At the outer end of a microrobot's wing frame a plate has to tie two side plates together, 2.62 mm apart inside and 0.16 mm thick, and let three moving flexure strips through. From the frame's axis, the side plates have 1.0 mm slots at heights 0 and ±2.9, and decks butt against the back of the plate at ±3.82 to ±3.98. The middle strip stands upright, 1.8 mm tall, and takes up −0.34 to +0.08 mm across; the outer two lie flat, 1.8 mm wide, at heights ±2.5 to ±2.9. A block 0.48 mm wide and 1.8 mm tall, against one side plate, and bars at ±1.74 to ±1.90 are glued to its face and pass on about 0.5 N at 330 Hz. Forty are needed a year.

Everything that drives the wing passes through this plate, and everything that holds the linkages is glued to it. So I give the strips one common opening and keep the sides as wide as I can.

The opening is 1.4 × 6.6 mm. It widens to 2.0 mm between heights 2.1 and 3.3, above and below, where the flat strips pass with 0.1 mm at each edge. Between those places the sides stay 0.61 mm wide, enough for the 0.48 mm block and the ends of the bars. The bands above and below the opening, 0.75 mm high, back up the decks.

The plate is 2.62 × 8.1 mm, cut by laser from 0.16 mm carbon laminate. Three 0.8 mm tabs on each side reach through the side plates and end flush with their outer faces.

CAD program (CadQuery, mm):

```python
"""Front plate, drawn flat: X runs across the frame and Y is the height, both from the frame's axis."""

import cadquery as cq

PLY = 0.16                      # airframe laminate
SLOT = 0.2
TAB = 0.8
CORNER = 0.08                   # inside corners, as the beam leaves them
LINK_W = 1.8
GUIDE_Z = 1.9                           # outer face of the bars, from the frame's axis
FRAME_END_H = 8.1
INNER_W = 2.62
FRAME_W = INNER_W + 2 * PLY
FRONT_TAB_PITCH = 2.9
FRONT_WINDOW_W, FRONT_WINDOW_H = 1.4, 6.6

plate = cq.Workplane("XY").rect(INNER_W, FRAME_END_H).extrude(PLY)
tabs = (
    cq.Workplane("XY")
    .pushPoints([(0, -FRONT_TAB_PITCH), (0, 0), (0, FRONT_TAB_PITCH)])
    .rect(FRAME_W, TAB)
    .extrude(PLY)
)
window = cq.Workplane("XY").rect(FRONT_WINDOW_W, FRONT_WINDOW_H).extrude(PLY)

# room for the two flat strips
strip_y = (FRONT_WINDOW_H / 2 + GUIDE_Z + SLOT) / 2
strips = (
    cq.Workplane("XY")
    .pushPoints([(0, -strip_y), (0, strip_y)])
    .rect(LINK_W + SLOT, FRONT_WINDOW_H / 2 - GUIDE_Z - SLOT)
    .extrude(PLY)
    .edges("|Z")
    .fillet(CORNER)
)

result = plate.union(tabs).cut(window.union(strips))
```
